A soft battery pouch lies in the bay of a small drone and must not rattle, even upside down. This piece sits between the pouch and the door below it, one on each side of the centreline.

With the door shut, the gap is 1.5 mm. Measured from the centreline, the door's air slots reach out to 4.2 mm and a stiffening rib starts at 11.8 mm; the piece must stay between them. The pouch is 38 mm long and weighs 13 g with its circuit.

Pouches swell with age, so the piece has to yield without pressing hard. It stays on the door when the user changes the battery. We use 100,000 a year.

A soft polyurethane foam with adhesive on one face does the whole job: it stays on the door, takes up the gap and gives when the pouch swells. It is blanked from sheet on a steel-rule die.

The sheet is 2 mm thick, so the shut door squeezes it by a quarter. At that squeeze the foam pushes back with about 8 kPa. A blank of 16 × 5 mm has 78 mm², which gives 0.6 N, or 1.2 N for the pair. The battery weighs 0.13 N, so it stays put upside down with a wide margin, and the pouch sees only a light pressure.

The 5 mm width fits the 7.6 mm strip between slots and rib with room for hand placing. Corners of 1.5 mm radius are less likely to peel.

The part in OpenSCAD (millimetres):

```openscad
// Battery pad.

$fn = 96;

PAD_W = 5;
PAD_L = 16;
PAD_T = 2;
PAD_R = 1.5;

module rounded_rectangle(length, width, radius) {
    offset(r = radius)
        square([length - 2 * radius, width - 2 * radius], center = true);
}

linear_extrude(height = PAD_T)
    rounded_rectangle(PAD_L, PAD_W, PAD_R);
```
